- Job: carries the sheet covers and deck along one flank of a driverless carrier and round its two corners.
- Datum: carrier centre; x to the flank, y along it. The body is 1,250 x 1,500 mm with 130 mm corner radii.
- Above: M6 screws come down at x 570, y ±60, ±310 and ±560, and at y ±695, x 310 and 440. All sheet lies on one level.
- Below: 30 mm square posts at x 570, y ±170 and ±560, and at x 300, y ±695.
- A battery 500 mm wide, centred on x 0, is drawn out lengthways at the same height.
- Load: someone leaning on the edge, 500 N anywhere between posts.
- Indoors, wet floors.
- 200 a year.

The screws follow a straight flank and two returns, all on one level, so one bent tube can do the whole job. Three mitred lengths would need welds dressed flat under the sheet.

I use 30 x 30 x 3 mm S235 square tube, as wide as the posts it is welded to. The longest span is 390 mm: 500 N over the screw hole in it gives 45 N m and about 25 MPa.

Both corners are mandrel bends of 90 mm centreline radius, three times the tube's width, and they stay inside the body's 130 mm corners. The returns end at x 285, 35 mm clear of the battery, and still cover the end posts.

Ten 9 mm holes through the top wall take M6 rivet nuts, because a 3 mm wall is thin for a thread that is undone at every service. They are drilled in a jig after bending, so that bend tolerance doesn't move them.

The model, in build123d:

```python
"""Deck rail. Carries covers and deck along one side and round its corners; its top face is z = 0.

Here x runs along the flank from its middle, and the returns end at y = 0: the brief's x is 285 - y, its y is x.
"""

from build123d import *

WIDTH = 1250
LENGTH = 1500
END_DECK_XS, SIDE_DECK_YS = (-440, -310, 310, 440), (60, 310, 560)  # deck screws
RAIL, RAIL_IN, RAIL_R, RAIL_GAP = (30, 30, 3), 55, 90, 570  # the battery slides out through the gap
RIVET_NUT = {6: (9, 14), 8: (11, 17)}  # hole and length
SIDES = (-1, 1)
RAIL_X, RAIL_Y = WIDTH / 2 - RAIL_IN, LENGTH / 2 - RAIL_IN
RAIL_LEG = RAIL_X - RAIL_GAP / 2
HANGING = (Align.CENTER, Align.CENTER, Align.MAX)
RAIL_HOLES = [(s * y, -RAIL_LEG) for s in SIDES for y in SIDE_DECK_YS] + [(s * RAIL_Y, RAIL_GAP / 2 - x) for s in SIDES for x in END_DECK_XS if x > 0]


def holes(points, d, top=0, depth=None):
    """Holes along z, through or down from top."""
    with Locations(*[(x, y, top) for x, y in points]):
        Hole(d / 2, depth) if depth is None else Cylinder(d / 2, depth, align=HANGING, mode=Mode.SUBTRACT)


def box_section(w, h, wall):
    with BuildSketch(mode=Mode.PRIVATE) as section:
        RectangleRounded(w, h, 2 * wall)
        RectangleRounded(w - 2 * wall, h - 2 * wall, wall, mode=Mode.SUBTRACT)
    return section.sketch


with BuildPart() as rail:
    with BuildLine(Plane.XY.offset(-RAIL[1] / 2)):
        FilletPolyline((-RAIL_Y, 0), (-RAIL_Y, -RAIL_LEG), (RAIL_Y, -RAIL_LEG), (RAIL_Y, 0), radius=RAIL_R)
    sweep(Plane.XZ * Pos(-RAIL_Y, -RAIL[1] / 2) * box_section(*RAIL))
    holes(RAIL_HOLES, RIVET_NUT[6][0], depth=RAIL[2])

result = rail.part
```
